Design the carriage body of a ball-guided axis. It runs in a steel U-channel, 62 mm wide inside, on one row of 6 mm balls per side. Heights are from the channel's base, y from its middle.

- Channel floor: 10. Loaded balls: y ±30, height 20, four-point contact. They return through the body.
- Screw: 15 mm, height 31. Its bought nut has a 28 mm body, 34 long, and an M24 × 1.5 nose, 12 long. It must sit true to the balls and not turn. It takes grease 4 mm from its shoulder.
- Load saddle: sits at height 47, four M6 on 46 × 46.
- Moulded caps close both ends and turn the balls round; grease enters at one of them.
- Sheet-steel shields cover the gaps to the channel's walls. Each is held to a flank by two M2 screws, 68 apart at height 36.5.

The load is 834 N, 50 mm off centre, with 33 N m of pitch and 245 N of thrust. Length: 80 mm at most. 400 a year.

Balls need hard tracks, while threads are better cut in soft steel. So the body is 16MnCr5, milled, carburised only at the raceways, then ground there and on pads, flanks and nut seat.

It is 58 mm wide, 2 mm clear of each channel wall, and 74 long, which loads about 12 balls a side. The near row bears 834 × 80 / 60 = 1,112 N, or 93 N a ball on average; pitch adds about 105 N to the end balls. The balls return through 6.4 mm holes at y ±18, nearly 4 mm from the nut's seat.

The seat opens toward one end. The nut's nose draws it against a shoulder, and an M4 set screw from the flank locks it. Over the seat 1.5 mm of steel remains, under a shallow relief in the top. The relief and two side pockets leave four corner pads to carry the saddle. Two drilled holes meet to bring grease from the end face to the nut.

CAD program (build123d, mm):

```python
"""Block."""

import math
from build123d import *

AXIS_Z = 31
NUT_D = 28
NOSE_D = 24
OIL_AT = 4
OIL_HOLE_D = 2.5
GUIDE_BALL_D = 6
RACE_Y, RACE_Z = 30, 20  # centres of the loaded balls
RACE_R = 0.52 * GUIDE_BALL_D  # each flank
RACE_LEAD_IN_D = 6.8  # eases the balls into the block's raceways
RELIEF_W, RELIEF_DEPTH = 1.5, 4.5  # run-out for the grinding wheel at the arch's root; its depth is from the balls' centres
BLOCK_L, BLOCK_W = 74, 58
BLOCK_BOTTOM, BLOCK_TOP, BLOCK_CHAMFER = 12, 47, 2
PAD_HOLES = 46  # four M6 on a square
MIDDLE_W, MIDDLE_DEPTH = 20, 0.5
SIDE_POCKET_W, SIDE_POCKET_FROM, SIDE_POCKET_DEPTH, SIDE_POCKET_R = 16, 9, 2, 3.5
TURN_R, TURN_BORE = 6, 6.4  # half turn of the guide balls, and their return hole
NUT_SHOULDER_X, NOSE_TAP, SCREW_WAY_D = -14, 14.5, 16.5  # the nut's seat is open toward +x
NUT_LOCK_X = 12
CAP_SCREWS = [(-22.5, 33), (22.5, 33), (-8, 15.5), (8, 15.5)]  # M3
CAP_PINS = [(-24, 41), (24, 41)]  # line an end cap's turns up with the block's ball ways
CAP_PIN_HOLE_D = 3
CAP_PIN_HOLE_DEPTH = 3
SHIELD_SCREW_X = 34
SHIELD_SCREW_Z = 36.5
NIPPLE_AT = (-15, 38)  # (y, z) of the grease nipple in the cap at -x; the block's grease hole lies at the mirrored y
THREAD_PITCH = {2: 0.4, 2.5: 0.45, 3: 0.5, 4: 0.7, 5: 0.8, 6: 1, 24: 1.5}
TAP_DRILL = {2: 1.6, 2.5: 2.05, 3: 2.5, 4: 3.3, 5: 4.2, 6: 5, 24: 22.5}
DRILL_POINT = 140
PAD_TAP = 12
POCKET_TAP = 6
CAP_TAP = 7.8
SHIELD_TAP = 3.9
PLUG_TAP = 9.5
RETURN_Y = RACE_Y - 2 * TURN_R
RACE_OFFSET = (RACE_R - GUIDE_BALL_D / 2) * math.cos(math.radians(45))  # of a flank's centre from the ball's, in y and in z
NUT_SEAT_L = BLOCK_L / 2 - NUT_SHOULDER_X
OIL_X, OIL_Y, OIL_Z = NUT_SHOULDER_X + OIL_AT, -NIPPLE_AT[0], NIPPLE_AT[1]  # where the block's two grease holes meet
OIL_WAY_L = BLOCK_L / 2 + OIL_X + OIL_HOLE_D / 2
OIL_CROSS_L = BLOCK_W / 2 - OIL_Y + 3 * OIL_HOLE_D
PAD_SCREWS = [(a * PAD_HOLES / 2, b * PAD_HOLES / 2) for a, b in ((-1, -1), (1, -1), (1, 1), (-1, 1))]
LOW = (Align.CENTER, Align.CENTER, Align.MIN)
HIGH = (Align.CENTER, Align.CENTER, Align.MAX)
HALF_TURNS = [Location(), Location((0, 0, 0), (0, 0, 180))]


def across(x, facing=1):
    """The plane square to the rail at x, with (y, z) as its coordinates; facing -x, its y is mirrored."""
    return Plane(origin=(x, 0, 0), x_dir=(0, facing, 0), z_dir=(facing, 0, 0))


def both_sides(half):
    """A whole outline from its right half."""
    return half + [(-a, b) for a, b in reversed(half)]


def tap_drill_depth(size, depth):
    return depth + 2 * THREAD_PITCH[size]


def point_length(d):
    return d / 2 / math.tan(math.radians(DRILL_POINT / 2))


def blind_hole(d, depth, drill=None, drill_depth=None, mouth=0):
    """A hole down from z = 0, of diameter d to depth; beyond it the drill's own hole and its point."""
    drill, drill_depth = drill or d, drill_depth or depth
    top = [(d / 2 + mouth, 0), (d / 2, -mouth)] if mouth else [(d / 2, 0)]
    step = [(drill / 2, -depth), (drill / 2, -drill_depth)] if drill < d else []
    with BuildPart() as hole:
        with BuildSketch(Plane.XZ):
            Polygon((0, 0), *top, (d / 2, -depth), *step, (0, -drill_depth - point_length(drill)), align=None)
        revolve(axis=Axis.Z)
    return hole.part


def tapped_hole(size, depth):
    return blind_hole(size, depth, TAP_DRILL[size], tap_drill_depth(size, depth))


def round_edges(part, d):
    """The circular edges of one diameter."""
    return part.edges().filter_by(GeomType.CIRCLE).filter_by(lambda e: abs(2 * e.radius - d) < 1e-4)


def raceways(way):
    """(y, z) section of both pointed-arch grooves with their reliefs; their roots point outward (1, rail) or inward (-1, block)."""
    with BuildSketch() as grooves:
        with Locations((RACE_Y - way * RACE_OFFSET, RACE_Z - RACE_OFFSET)):
            Circle(RACE_R)
        with Locations((RACE_Y - way * RACE_OFFSET, RACE_Z + RACE_OFFSET)):
            Circle(RACE_R, mode=Mode.INTERSECT)
        with Locations((RACE_Y + way * RELIEF_DEPTH / 2, RACE_Z)):
            Rectangle(RELIEF_DEPTH, RELIEF_W)
        mirror(about=Plane.YZ)
    return grooves.sketch


def block_section(top):
    """(y, z) of the outline that the block and its end caps share."""
    return both_sides([(BLOCK_W / 2 - BLOCK_CHAMFER, BLOCK_BOTTOM), (BLOCK_W / 2, BLOCK_BOTTOM + BLOCK_CHAMFER), (BLOCK_W / 2, top)])


grooves, oil_way = raceways(-1), blind_hole(OIL_HOLE_D, OIL_WAY_L)
cross_hole = blind_hole(4, PLUG_TAP, TAP_DRILL[4], OIL_CROSS_L)
pad_tap, pocket_tap, cap_tap, shield_tap = tapped_hole(6, PAD_TAP), tapped_hole(3, POCKET_TAP), tapped_hole(3, CAP_TAP), tapped_hole(2, SHIELD_TAP)
pin_hole = blind_hole(CAP_PIN_HOLE_D, CAP_PIN_HOLE_DEPTH, mouth=0.3)
with BuildPart() as block:
    with BuildSketch(Plane.YZ):
        Polygon(*block_section(BLOCK_TOP), align=None)
        add(grooves, mode=Mode.SUBTRACT)
        with Locations((0, BLOCK_TOP)):
            Rectangle(MIDDLE_W, 2 * MIDDLE_DEPTH, mode=Mode.SUBTRACT)
        with Locations((0, AXIS_Z)):
            Circle(SCREW_WAY_D / 2, mode=Mode.SUBTRACT)
        with Locations((-RETURN_Y, RACE_Z), (RETURN_Y, RACE_Z)):
            Circle(TURN_BORE / 2, mode=Mode.SUBTRACT)
    extrude(amount=BLOCK_L / 2, both=True)
    # The nut's seat, its shoulder, and the thread for its nose
    with Locations(across(NUT_SHOULDER_X)), Locations((0, AXIS_Z)):
        Cylinder(NUT_D / 2, NUT_SEAT_L, align=LOW, mode=Mode.SUBTRACT)
        Cylinder(NOSE_D / 2, NOSE_TAP, align=HIGH, mode=Mode.SUBTRACT)
        Cylinder(TAP_DRILL[NOSE_D] / 2, tap_drill_depth(NOSE_D, NOSE_TAP), align=HIGH, mode=Mode.SUBTRACT)
    chamfer([*round_edges(block, TURN_BORE), round_edges(block, NUT_D).sort_by(Axis.X)[-1]], 0.3)
    with BuildSketch(Plane.XY.offset(BLOCK_TOP)):
        with GridLocations(0, BLOCK_W / 2 + 2 * SIDE_POCKET_FROM, 1, 2):
            RectangleRounded(SIDE_POCKET_W, BLOCK_W / 2, SIDE_POCKET_R)
    extrude(amount=-SIDE_POCKET_DEPTH, mode=Mode.SUBTRACT)
    with Locations(Plane.XY.offset(BLOCK_TOP)), Locations(PAD_SCREWS):
        add(pad_tap, mode=Mode.SUBTRACT)
    with Locations([(0, s * PAD_HOLES / 2, BLOCK_TOP - SIDE_POCKET_DEPTH) for s in (-1, 1)]):
        add(pocket_tap, mode=Mode.SUBTRACT)
    with Locations(across(BLOCK_L / 2), across(-BLOCK_L / 2, -1)):
        with Locations(CAP_SCREWS):
            add(cap_tap, mode=Mode.SUBTRACT)
        with Locations(CAP_PINS):
            add(pin_hole, mode=Mode.SUBTRACT)
        with Locations((-RACE_Y, RACE_Z), (RACE_Y, RACE_Z)):
            Cone(0, RACE_LEAD_IN_D / 2, RACE_LEAD_IN_D / 2, align=HIGH, mode=Mode.SUBTRACT)
    with Locations(HALF_TURNS), Locations(Plane.XZ.offset(BLOCK_W / 2)):
        with Locations((-SHIELD_SCREW_X, SHIELD_SCREW_Z), (SHIELD_SCREW_X, SHIELD_SCREW_Z)):
            add(shield_tap, mode=Mode.SUBTRACT)
    # The grease's way to the nut: in from the -x end, then across into the seat
    with Locations(across(-BLOCK_L / 2, -1)), Locations((-OIL_Y, OIL_Z)):
        add(oil_way, mode=Mode.SUBTRACT)
    with Locations(Location((OIL_X, BLOCK_W / 2, OIL_Z), (-90, 0, 0))):
        add(cross_hole, mode=Mode.SUBTRACT)
    with Locations(Plane.XZ), Locations((NUT_LOCK_X, AXIS_Z)):
        Cylinder(4 / 2, BLOCK_W / 2, align=LOW, mode=Mode.SUBTRACT)  # M4

result = block.part
```
